This part closes the bottom of an ultra-high vacuum body. Take the body's centre as datum. The upright walls are 3.04 mm 304L, bent as a front and a back half that close round the floor and meet at the pockets' ends, and their inside encloses a room 123.4 mm wide and 121.9 mm deep. From it a pocket 52.3 mm across runs out each way, to 175.5 mm from the centre. Inside corners are 10 mm in radius, and the four where the pockets meet the room are 13 mm.

Two feet, 40 mm either side of the centre, are welded underneath and carry the 43 kg pump; guides for the magnets are welded under the pockets. The walls' lower edge stands 3.76 mm above the feet's top face, and the inside floor may lie up to 6 mm above that face. The joint to the walls must be tight and leave no crevice on the vacuum side. Outside pressure is 1 bar, also at 450 °C. We need 500 a year.

The outline is given by the walls, so the open choices are thickness and joint. I take 4.76 mm 304L plate, the walls' own alloy, so it welds to them without filler trouble and grows with them.

Treated as a strip resting freely across the 121.9 mm room, it sees 0.75 x 0.1 MPa x (121.9/4.76)² = 49 MPa. 304L still yields near 95 MPa at 450 °C.

At this thickness the plate enters the walls by 1 mm. That locates the walls all round before welding and leaves an open corner outside, whose root can be fused right through, so no gap stays on the vacuum side.

The plate is flat with no holes, so laser cutting gives the whole part in one step. Its edge follows the walls' inside radii of 10 and 13 mm.

The model, in CadQuery:

```python
"""Body floor."""

import cadquery as cq

PLATE_T = 4.76  # this plate
WALL_T, WALL_R = 3.04, 10  # the upright walls and their inside bend radius
COVER_T = 0.76
YOKE_X = 75  # from the centre to where the magnets' steel housings begin
BOSS_L = 8
COVER_X = YOKE_X - 1.5
ROOM_X, ROOM_Y = COVER_X - COVER_T - BOSS_L, 64
POCKET_X, POCKET_Y = 178.5, 29.2  # from the centre to the outside of the pockets' walls

room = (
    cq.Workplane("XY")
    .rect(2 * (ROOM_X - WALL_T), 2 * (ROOM_Y - WALL_T))
    .extrude(PLATE_T)
    .edges("|Z")
    .fillet(WALL_R)
)
pocket = (
    cq.Workplane("XY")
    .rect(2 * (POCKET_X - WALL_T), 2 * (POCKET_Y - WALL_T))
    .extrude(PLATE_T)
    .edges("|Z")
    .fillet(WALL_R)
)

# the inner corners, where the room meets the pockets
floor = (
    room.union(pocket)
    .edges("|Z")
    .edges(cq.selectors.BoxSelector((-ROOM_X, -POCKET_Y, 0), (ROOM_X, POCKET_Y, PLATE_T)))
    .fillet(WALL_R + WALL_T)
)

result = floor
```
